Four flat terminals connect a rectifier to push-on cable receptacles on a gear motor. Design the terminal; its tip is the datum, and up is away from the cable.

A receptacle for a standard 6.3 × 0.8 mm tab pushes on from below, covering 7 mm. Just above the 8 mm level, a plastic shelf about 2.1 mm thick reaches in from one side as far as the tab's opposite edge, with a slit 1 mm wide and 3.8 mm deep for this part. From the other side comes the rectifier's lead, 1 × 0.7 mm, which can lie flat against the terminal for 2.5 mm, at a level between 8 and 12 mm.

Plugging and unplugging must not load the soldered lead. Current is up to 4.6 A, with 30 A for a moment at starting, in cabinet air. Total: 12,000 a year.

The lower 8 mm is a standard tab, 6.3 × 0.8 mm, with bevelled corners and a 1.6 mm hole for the receptacle's detent.

Push and pull must end in the plastic, not in the solder. So a notch, 2.2 mm high and 2.5 mm deep, straddles the shelf: its lower edge takes the push and its upper edge the pull. The blade slides in sideways and needs only a drop of glue to stay.

Opposite the notch a wing stands out by 2.8 mm, from 8 to 12 mm up. It gives the rectifier's lead its 2.5 mm of solder length, and it widens the blade beside the notch to 6.6 mm. The narrowest place is at the 8 mm level, where the tab joins this part through 3.8 mm: 3.8 × 0.8 = 3.0 mm² of brass, which carries 1.5 A/mm² at 4.6 A and 10 A/mm² for a moment at starting, and that is ample.

All this is one flat outline with no bends, so a single compound die pierces and blanks it from 0.8 mm C260 strip. Tumbling removes the burrs, and tin plating keeps the contact clean and makes soldering easy.

The model, in CadQuery:

```python
"""Bridge blade."""

import cadquery as cq

BLADE_W, BLADE_T, BLADE_L, BLADE_HOLE_D = 6.3, 0.8, 8, 1.6  # DIN 46244
BLADE_HEAD, BLADE_NOTCH, BLADE_WING = 4, 2.5, 2.8
LEDGE_T = 2.2


def blade_corners():
    """From the tip up: the tab, the notch that straddles the cover's ledge, and the wing that the bridge's lead is soldered to."""
    half, top, floor = BLADE_W / 2, BLADE_L + BLADE_HEAD, BLADE_W / 2 - BLADE_NOTCH
    return [(1 - half, 0), (half - 1, 0), (half, 1), (half, BLADE_L), (floor, BLADE_L), (floor, BLADE_L + LEDGE_T), (half, BLADE_L + LEDGE_T),
            (half, top), (-half - BLADE_WING, top), (-half - BLADE_WING, BLADE_L), (-half, BLADE_L), (-half, 1)]


result = (
    cq.Workplane("XZ")
    .polyline(blade_corners()).close()
    .moveTo(0, BLADE_L / 2).circle(BLADE_HOLE_D / 2)
    .extrude(BLADE_T / 2, both=True)
)
```
